Closing the back of a servo motor, this frame supports the rear bearing and carries the encoder and its cover. Take the cover's joint face as zero, with positive toward the motor: the cover enters a 65 mm bore by 4.6 mm with an O-ring, and has four M3 screws on a 71 mm circle, the first at 45°. The encoder's spring feet, within a 57.5 mm circle, clamp at 7 mm with M3 screws at 0, ±25 mm. A 12 × 32 × 10 mm bearing occupies 12 to 22 mm, pushed forward by a 2 mm high wave washer at 120 N, and must slide as the shaft and frame expand; it carries 91 N sideways. The housing, bored 71 mm, meets the shield at 12 mm, with M4 through-screws at ±34, ±22 mm. The shaft passes at 11 mm diameter. It must hold IP65, for 6,000 motors a year.

Seats on both sides, thin ribs and 6,000 pieces a year suit a die casting in A380, painted and then turned on each side.

The bearing seat is 32.02 mm, which leaves 0.02 mm for sliding. A loose outer ring can creep round, so an O-ring groove at mid-width grips it. The 39 mm hub keeps about 2.4 mm of metal behind that groove.

A 3 mm web separates bearing and encoder, with a 16 mm hole for the shaft. On the cover side a 65 mm recess, 5 mm deep, takes the cover's spigot, which ends 0.4 mm above its floor. A 58 mm seat, 2 mm deeper, is turned flat for the encoder's feet.

Two ribs 8 mm wide give the foot screws 7 mm of thread, and four 2.5 mm ribs stiffen the web between them. The cover's threaded holes are blind and leave 2 mm of metal. The housing spigot is 70.96 mm with its own O-ring.

The model, in FreeCAD:

```python
"""Rear shield."""

import FreeCAD as App
import Part
from FreeCAD import Vector
from math import atan2, cos, degrees, hypot, radians, sin, sqrt, tan

REAR_L = 12
DRAFT = 1.5
CORE_DRAFT = 3
STOCK = 0.5
CAST_R, SMALL_R = 1, 0.6
LEAD_IN = 0.5
EDGE_BREAK = 0.3
SINK = 0.4
TAP_DRILL = {3: 2.5, 4: 3.3, 5: 4.2, 12: 10.5}
CLEARANCE = {2.5: 2.7, 3: 3.4, 4: 4.5, 5: 5.5}
DRILL_POINT = 140
POCKET_DRAFT = 5
SHIELD_D = 77
WEB_T = 3
STIFFENER_T = 2.5
TIE_X, TIE_Y = 68, 44
TIE_LUG_W, LUG_BLEND = 9, 2
SPIGOT_D, SPIGOT_L, SPIGOT_IN_D = 71, 5, 65.6
SPIGOT_PLAY = 0.04
CORD, GROOVE_DEPTH, GROOVE_W, GROOVE_AT = 1.5, 1.2, 2, 1.6  # ISO 3601-2 groove, 20 % squeeze
RING_LEAD_L, RING_LEAD = 1.2, 0.5
REAR_BEARING = (12, 32, 10)  # 6201
RECESS_D, RECESS_DEPTH = 65, 5
SEAT_D, SEAT_DEPTH = 58, 2
SEAT_FLOOR = RECESS_DEPTH + SEAT_DEPTH
REAR_FLOOR = SEAT_FLOOR + WEB_T
WAVE_FITTED = 2
REAR_SLIDE = 0.02
REAR_HUB_D, REAR_HOLE_D = 39, 16
REAR_HUB_END = REAR_FLOOR + WAVE_FITTED + REAR_BEARING[2] + LEAD_IN
CREEP_RING_D, CREEP_RING_AT = 31.5, REAR_FLOOR + WAVE_FITTED + REAR_BEARING[2] / 2
BOSS_W, BOSS_TOP = 8, 14
TETHER_SCREW_R = 25
COVER_CIRCLE = 71
COVER_THREAD = 8
COVER_DRILLED = 9.5
ORIGIN, Z_AXIS = Vector(0, 0, 0), Vector(0, 0, 1)


def polar(radius, angle):
    return radius * cos(radians(angle)), radius * sin(radians(angle))


def lean(depth, angle=DRAFT):
    return abs(depth) * tan(radians(angle))


def turned(points):
    """Solid of revolution about Z, from (radius, z)."""
    section = [Vector(r, 0, z) for r, z in points]
    return Part.Face(Part.makePolygon(section + section[:1])).revolve(ORIGIN, Z_AXIS, 360)


def lugged_outline(diameter, centres, width, inset, z, blend=LUG_BLEND):
    """A disc with a round-ended radial lug at each centre, drawn in by the inset, at the height z."""
    disc, end, root = diameter / 2 - inset, width / 2 - inset, blend + inset
    side = width / 2 + blend
    centre = Vector(sqrt((diameter / 2 + blend) ** 2 - side ** 2), side, 0)
    foot = centre * (disc / (diameter / 2 + blend))
    shoulder = Vector(centre.x, end, 0)
    middle = centre + (foot + shoulder - centre * 2).normalize() * root
    lugs = []
    for x, y in centres:
        reach = hypot(x, y)
        half = [Vector(reach, end, 0), shoulder, middle, foot]
        points = [Vector(p.x, -p.y, 0) for p in reversed(half)] + [Vector(reach + end, 0, 0)] + half
        turn = App.Rotation(Z_AXIS, degrees(atan2(y, x)))
        lugs.append([turn.multVec(p) for p in points])
    curves = []
    for p, following in zip(lugs, lugs[1:] + lugs[:1]):
        curves += [
            Part.Arc(p[0], p[1], p[2]),
            Part.LineSegment(p[2], p[3]),
            Part.Arc(p[3], p[4], p[5]),
            Part.LineSegment(p[5], p[6]),
            Part.Arc(p[6], p[7], p[8]),
            Part.Arc(p[8], (p[8] + following[0]).normalize() * disc, following[0]),
        ]
    outline = Part.Wire([c.toShape() for c in curves])
    return outline.translated(Vector(0, 0, z))


def spigot(diameter, face, length):
    """Turned spigot with its O-ring groove, from the joint face to the tip."""
    r, bottom = (diameter - SPIGOT_PLAY) / 2, diameter / 2 - GROOVE_DEPTH
    near, far, tip = face + GROOVE_AT, face + GROOVE_AT + GROOVE_W, face + length
    return [(r, face), (r, near), (bottom, near), (bottom, far), (r, far), (r, tip - EDGE_BREAK), (r - EDGE_BREAK, tip)]


TIE_POINTS = [(sx * TIE_X / 2, sy * TIE_Y / 2) for sx, sy in ((1, 1), (-1, 1), (-1, -1), (1, -1))]
COVER_POINTS = [polar(COVER_CIRCLE / 2, 45 + 90 * k) for k in range(4)]
TETHER_POINTS = [(0, TETHER_SCREW_R), (0, -TETHER_SCREW_R)]


def tapped_hole(size, thread, drilled):
    """Blind tapped hole from z = 0 up, with its countersink and drill point."""
    core, mouth = TAP_DRILL[size] / 2, (size + SINK) / 2
    return turned([(0, 0), (mouth, 0), (size / 2, mouth - size / 2), (size / 2, thread), (core, thread),
                   (core, drilled), (0, drilled + lean(core, 90 - DRILL_POINT / 2))])


def rib(width, angle):
    """Drafted radial rib from hub to spigot."""
    start, inner = REAR_FLOOR - STOCK, REAR_HUB_D / 2 - 1
    foot, top = width / 2, width / 2 - lean(BOSS_TOP - start, CORE_DRAFT)
    section = Part.makePolygon([Vector(inner, -foot, start), Vector(inner, foot, start), Vector(inner, top, BOSS_TOP),
                                Vector(inner, -top, BOSS_TOP), Vector(inner, -foot, start)])
    length = (SPIGOT_IN_D - REAR_HUB_D) / 2 + 2
    return Part.Face(section).extrude(Vector(length, 0, 0)).rotated(ORIGIN, Z_AXIS, angle)


def rib_roots(part, width, angle):
    """The edges where a rib meets web, hub and spigot."""
    turn = App.Rotation(Z_AXIS, -angle)
    roots = []
    for e in part.Edges:
        p = turn.multVec(e.CenterOfMass)
        on_rib = (REAR_HUB_D / 2 - 0.5 < p.x < SPIGOT_IN_D / 2 + 0.5 and abs(p.y) < width / 2 + 0.1
                  and REAR_FLOOR - 0.1 < p.z < BOSS_TOP + 0.1)
        # the long top edges of the rib stay sharp
        if on_rib and not (isinstance(e.Curve, Part.Line) and p.z > BOSS_TOP - 0.1):
            roots.append(e)
    return roots


RECESS_BORE = [(RECESS_D / 2 + RING_LEAD, 0), (RECESS_D / 2, RING_LEAD_L), (RECESS_D / 2, RECESS_DEPTH),
               (SEAT_D / 2 + EDGE_BREAK, RECESS_DEPTH), (SEAT_D / 2, RECESS_DEPTH + EDGE_BREAK), (SEAT_D / 2, SEAT_FLOOR)]
REAR_SEAT_R = (REAR_BEARING[1] + REAR_SLIDE) / 2
REAR_BORE = [(REAR_SEAT_R + LEAD_IN, REAR_HUB_END), (REAR_SEAT_R, REAR_HUB_END - LEAD_IN), (REAR_SEAT_R, REAR_FLOOR)]

tip, clear = REAR_L + SPIGOT_L, REAR_HUB_D / 2 + 2
flange = Part.makeLoft([lugged_outline(SHIELD_D, TIE_POINTS, TIE_LUG_W, lean(STOCK), 0),
                        lugged_outline(SHIELD_D, TIE_POINTS, TIE_LUG_W, lean(REAR_L + STOCK), REAR_L)], True, True)
# joint face, spigot and hub
shield = flange.fuse(turned([(0, REAR_L), *spigot(SPIGOT_D, REAR_L, SPIGOT_L), (clear, tip),
                             (clear, REAR_HUB_END), (0, REAR_HUB_END)])).removeSplitter()

# ring-shaped pocket that keeps hub, web and spigot thin
cast_tip, hub_end = tip + STOCK, REAR_HUB_END + STOCK
pocket = turned([(REAR_HUB_D / 2, hub_end), (REAR_HUB_D / 2 + lean(hub_end - REAR_FLOOR, 2), REAR_FLOOR),
                 (SPIGOT_IN_D / 2 - lean(cast_tip - REAR_FLOOR, CORE_DRAFT), REAR_FLOOR),
                 (SPIGOT_IN_D / 2, cast_tip), (SPIGOT_IN_D / 2, hub_end)])
pocket = pocket.makeFillet(CAST_R, [e for e in pocket.Edges
                                    if isinstance(e.Curve, Part.Circle) and abs(e.CenterOfMass.z - REAR_FLOOR) < 0.01])
shield = shield.cut(pocket)

# cover side
shield = shield.cut(turned([(0, 0), *RECESS_BORE, (0, SEAT_FLOOR)]))
# bearing seat
shield = shield.cut(turned([(0, REAR_HUB_END), *REAR_BORE, (0, REAR_FLOOR)]))
shield = shield.cut(Part.makeCone(REAR_HOLE_D / 2, REAR_HOLE_D / 2 + lean(WEB_T, POCKET_DRAFT), WEB_T + 2 * STOCK,
                                  Vector(0, 0, SEAT_FLOOR - STOCK)))

# wide ribs for the tether screws, narrow ones between them
for width, angles in ((BOSS_W, (90, -90)), (STIFFENER_T, (30, 150, 210, 330))):
    shield = shield.fuse([rib(width, angle) for angle in angles]).removeSplitter()
    shield = shield.makeFillet(SMALL_R, [e for angle in angles for e in rib_roots(shield, width, angle)])

hole_r, mouth = CLEARANCE[4] / 2, (CLEARANCE[4] + SINK) / 2
tie_hole = turned([(0, 0), (mouth, 0), (hole_r, mouth - hole_r), (hole_r, REAR_L + 1), (0, REAR_L + 1)])
for x, y in TIE_POINTS:
    shield = shield.cut(tie_hole.translated(Vector(x, y, 0)))
cover_hole = tapped_hole(3, COVER_THREAD, COVER_DRILLED)
for x, y in COVER_POINTS:
    shield = shield.cut(cover_hole.translated(Vector(x, y, 0)))
for x, y in TETHER_POINTS:
    shield = shield.cut(Part.makeCylinder(3 / 2, BOSS_TOP + 2, Vector(x, y, 0)))
# for the O-ring that keeps the sliding bearing from creeping round
shield = shield.cut(Part.makeCylinder(CREEP_RING_D / 2 + CORD, GROOVE_W, Vector(0, 0, CREEP_RING_AT - GROOVE_W / 2)))

result = shield.removeSplitter()
Part.show(result)
```
